In the inlet of a vacuum pump, three fixed magnet rings (27 x 21 x 4 each) centre a rotor by repulsion. Please design what carries them. Take the underside of the ring stack as zero, up positive, in mm.

It hangs on a fixed post: thread M14 x 1 from 8.2 to 14.2, then a 15.96 plain length from 16.2 to the post's root at 22.2. The height must be adjustable from above in steps of about 0.1. An M6 screw coming down through the post then locks it. A nut, M20 x 1 and 6 long, clamps the rings from below. Inside that thread sits a 13 x 5 safety bearing, from -6 to -1. A spinning 5.7 mm pin stands free in its 6 mm bore and also ends at -1.

Spinning parts surround it: bore 28 up to 12.2, 30 up to 14.2, 34 up to 20.2. The magnets push it down with 40 N, and knocks load the bearing sideways. It lives in high vacuum, so no air may stay trapped. Quantity: 1,500 a year.

A magnetic carrier would disturb the rings' field. I use 316 stainless steel, which stays non-magnetic after turning, and turn all of it except the notches and one small hole.

The rings slide on a 20.98 mm seat and stop against a 27 mm shoulder as wide as themselves. The bearing is pressed lightly into a 12.99 mm bore at the lower end. A 16 mm bore at the top fits the plain part of the post, so the thread sets height but does not have to centre.

One turn of the M14 x 1 thread moves the carrier 1 mm. Nine notches round the 31 mm head take a pin key from above, so each is worth 0.11 mm. The head still clears the spinning 34 mm bore by 1.5 mm.

Between post and bearing is a 5 mm floor. The M6 screw bears on it and jams the thread. A 1.5 mm hole through the floor lets air out of the threaded well.

The model, in build123d:

```python
"""Magnet carrier. Turned by its notches to set the magnets' offset; the lock screw on its floor then jams the thread.
Z = 0 is the carrier's lower end, 6 mm below the underside of the ring stack."""

from build123d import *

BREAK, LEAD_IN, RELIEF = 0.3, 0.7, 2
LIGHT_PRESS = 0.01
CLOSE = 0.02
RETAINER_LIP_H = 2
RINGS = 3
RING_H = 4
INNER_RING = (27, 21)
SAFETY_D = 13
SAFETY_H = 5
NUT_THREAD = 20
NUT_H = 6
POST_D = 16
POST_PILOT = 6
POST_THREAD = 14
CARRIER_D = 31
NOTCHES = 9
NOTCH_D = 3
CARRIER_H, CARRIER_FLOOR, CARRIER_RUN_OUT, CARRIER_BLEED_D, CARRIER_BLEED_R = 27.2, 11, 1.6, 1.5, 4
CARRIER_SHOULDER, CARRIER_NECK_D = NUT_H + RINGS * RING_H, NUT_THREAD - 1.4
CARRIER_HEAD = CARRIER_SHOULDER + 2 * RETAINER_LIP_H
CARRIER = (
    [(NUT_THREAD, 0, LEAD_IN), (NUT_THREAD, NUT_H), (CARRIER_NECK_D, NUT_H), (CARRIER_NECK_D, NUT_H + RELIEF),
     (INNER_RING[1] - CLOSE, NUT_H + RELIEF), (INNER_RING[1] - CLOSE, CARRIER_SHOULDER), (INNER_RING[0], CARRIER_SHOULDER),
     (INNER_RING[0], CARRIER_HEAD), (CARRIER_D, CARRIER_HEAD), (CARRIER_D, CARRIER_H)],
    [(SAFETY_D - LIGHT_PRESS, 0, BREAK), (SAFETY_D - LIGHT_PRESS, SAFETY_H), (SAFETY_D - 2, SAFETY_H), (SAFETY_D - 2, SAFETY_H + 1),
     (0, SAFETY_H + 1), (0, CARRIER_FLOOR), (POST_THREAD - 1, CARRIER_FLOOR), (POST_THREAD - 1, CARRIER_FLOOR + CARRIER_RUN_OUT),
     (POST_THREAD, CARRIER_FLOOR + CARRIER_RUN_OUT), (POST_THREAD, CARRIER_H - POST_PILOT), (POST_D, CARRIER_H - POST_PILOT),
     (POST_D, CARRIER_H, BREAK)])
UP = (Align.CENTER, Align.CENTER, Align.MIN)


def half_section(outside, inside):
    corners = outside + inside[::-1]
    with BuildSketch(Plane.XZ) as half:
        Polygon(*[(d / 2, z) for d, z, *_ in corners], align=None)
        for d, z, size in (corner for corner in corners if len(corner) == 3):
            chamfer(half.vertices().sort_by_distance((d / 2, z))[0], size)
    return half.sketch


with BuildPart() as carrier:
    revolve(half_section(*CARRIER))
    with Locations((0, 0, CARRIER_HEAD)), PolarLocations(CARRIER_D / 2, NOTCHES):
        Cylinder(NOTCH_D / 2, CARRIER_H - CARRIER_HEAD, align=UP, mode=Mode.SUBTRACT)
    with Locations((CARRIER_BLEED_R, 0)):
        Hole(CARRIER_BLEED_D / 2)

result = carrier.part
```
